- Closes the underside of a robot arm's base, which stands on a steel table. It keeps lint and dust from a belt drive and wiring.
- Datum: the waist axis, and the table's surface as z = 0.
- The base has a recess 4 mm deep. Its outline is drawn taut round a circle of radius 94.5 at (0, 0) and two of radius 40.5 at (-76, ±24).
- The opening to be covered has the same centres, with radii 82 and 28.
- M4 threads in the rim at (88, 0), (27, ±84) and (-84, ±57).
- A rubber gasket, 0.4 mm thick when pressed, lies on the recess floor.
- Nothing may stand below z = 0, or the base will rock.
- No load but its own weight and knocks in handling.
- 400 a year.

This is a flat cover with an odd outline, so it is laser cut from mild steel sheet and powder coated. No tool is needed.

The outline follows the recess with 0.5 mm of play all round: radii 94 and 40 about the same centres.

Thickness follows from the 4 mm recess. The gasket takes 0.4, which leaves 3.6. A 3 mm sheet then lies 0.6 mm clear of the table.

The screw heads must not stand out, so the five holes are countersunk for M4. The countersink is 2.2 mm deep and would break through a 2 mm sheet; in 3 mm it leaves a short cylindrical hole of 4.5 mm above it.

Steel also keeps the plate stiff between the screws, where it has to press the gasket.

The part in build123d (millimetres):

```python
"""Floor plate."""

import math
from typing import NamedTuple
from build123d import *

HOME = Location()
CUT = Mode.SUBTRACT
WAYS = {"+x": (1, 0, 0), "-x": (-1, 0, 0), "+y": (0, 1, 0), "-y": (0, -1, 0), "+z": (0, 0, 1), "-z": (0, 0, -1)}
PITCH = {3: 0.5, 4: 0.7, 5: 0.8, 6: 1, 8: 1.25, 10: 1.5, 12: 1.75}
CLEAR = {3: 3.4, 4: 4.5, 5: 5.5, 6: 6.6, 8: 9, 10: 11, 12: 13.5}
COUNTERBORE = {3: 6.5, 4: 8, 5: 10, 6: 11, 8: 14, 10: 18, 12: 24}
SUNK_HEAD = 2.24  # ISO 10642: head diameter over thread diameter
GASKET_GAP = 0.4


class Screws(NamedTuple):
    """A set of screws of class 10.9, fitted with thread locker. Each seat lies under a head, or level with the flat top of a countersunk one, with z pointing out; grip is what they pass before their thread."""
    d: int
    length: float
    grip: float
    seats: list
    standard: str = "ISO4762"

    @property
    def mouths(self):
        return [seat * Pos(0, 0, -self.grip) for seat in self.seats]

    @property
    def tapped(self):
        return math.ceil(2 * (self.length - self.grip + 1.5 * PITCH[self.d])) / 2

    def moved(self, place):
        return self._replace(seats=[place * seat for seat in self.seats])


def spots(way, level, at=((0, 0),)):
    """Places that face that way, at that level along its axis; at holds their other two coordinates."""
    k = "xyz".index(way[1])
    return [Location(Plane((*p[:k], level, *p[k:]), (0, 1, 0) if k == 0 else (1, 0, 0), WAYS[way])) for p in at]


def grid(us, vs):
    return [(u, v) for u in us for v in vs]


def both(size):
    return -size, size


def pointing(place, direction):
    """The direction, given in the place's own axes, as seen from outside."""
    return (place * Pos(*direction)).position - place.position


def outline(*corners):
    """A polygon; a third number at a corner is its radius."""
    with BuildSketch() as sketch:
        with BuildLine():
            Polyline(*[c[:2] for c in corners], close=True)
        make_face()
        for corner in corners:
            if len(corner) > 2 and corner[2]:
                fillet(sketch.vertices().sort_by_distance((*corner[:2], 0))[0], corner[2])
    return sketch.sketch


def hull(*circles):
    """The taut outline round circles (u, v, r), which are listed anticlockwise."""
    pairs = list(zip(circles, circles[1:] + circles[:1]))
    turns = [math.atan2(b[1] - a[1], b[0] - a[0]) - math.acos((a[2] - b[2]) / math.dist(a[:2], b[:2])) for a, b in pairs]

    def rim(circle, turn):
        return circle[0] + circle[2] * math.cos(turn), circle[1] + circle[2] * math.sin(turn)

    with BuildSketch() as sketch:
        with BuildLine():
            for (a, b), turn, following in zip(pairs, turns, turns[1:] + turns[:1]):
                Line(rim(a, turn), rim(b, turn))
                ThreePointArc(rim(b, turn), rim(b, turn + (following - turn) % math.tau / 2), rim(b, following))
        make_face()
    return sketch.sketch


def laid(sketch, axis, level):
    """The sketch, set across the axis: its coordinates are (y, z), (x, z) or (x, y)."""
    return {"x": Plane.YZ.offset(level), "y": Plane.XZ.offset(-level), "z": Plane.XY.offset(level)}[axis] * sketch


def slab(sketch, axis, start, end, mode=Mode.ADD, frame=HOME):
    """Extrudes the sketch along the axis, from start to end."""
    extrude(frame * laid(sketch, axis, start), amount=end - start, dir=pointing(frame, WAYS["+" + axis]), mode=mode)


def spun(*corners, mode=Mode.ADD):
    """Revolves the profile (radius, z) about z."""
    revolve(laid(outline(*corners), "y", 0), Axis.Z, mode=mode)


def sink(places, *profile):
    """Cuts a round hole of that profile (radius, z) at each place."""
    with BuildPart(mode=Mode.PRIVATE) as cutter:
        spun((0, profile[0][1]), *profile, (0, profile[-1][1]))
    add([place * cutter.part for place in places], mode=CUT)


def clear(screws, sunk=0):
    """Clearance holes through the grip; a counterbore that runs so far out from the seat, or the head's countersink."""
    r, head = CLEAR[screws.d] / 2, SUNK_HEAD * screws.d / 2
    if screws.standard == "ISO10642":
        mouth = [(head, sunk)] * bool(sunk) + [(head, 0), (r, r - head)]
    else:
        mouth = [(COUNTERBORE[screws.d] / 2, sunk), (COUNTERBORE[screws.d] / 2, 0)] * bool(sunk) + [(r, 0)]
    sink(screws.seats, *mouth, (r, -screws.grip))


BASE_R = 94
BULGE_X, BULGE_Y, BULGE_R = -76, 24, 40  # room for the waist motor
FLOOR_T = 3
FLOOR_RECESS = 4
FLOOR_Z = FLOOR_RECESS - GASKET_GAP - FLOOR_T
FLOOR_SCREWS = Screws(4, 10, FLOOR_T + GASKET_GAP, spots("-z", FLOOR_Z, [(88, 0), *grid([27], both(84)), *grid([-84], both(57))]), "ISO10642")


def base_plan(grow):
    return hull((0, 0, BASE_R + grow), (BULGE_X, BULGE_Y, BULGE_R + grow), (BULGE_X, -BULGE_Y, BULGE_R + grow))


with BuildPart() as plate:
    slab(base_plan(0), "z", FLOOR_Z, FLOOR_Z + FLOOR_T)
    clear(FLOOR_SCREWS)

result = plate.part
```
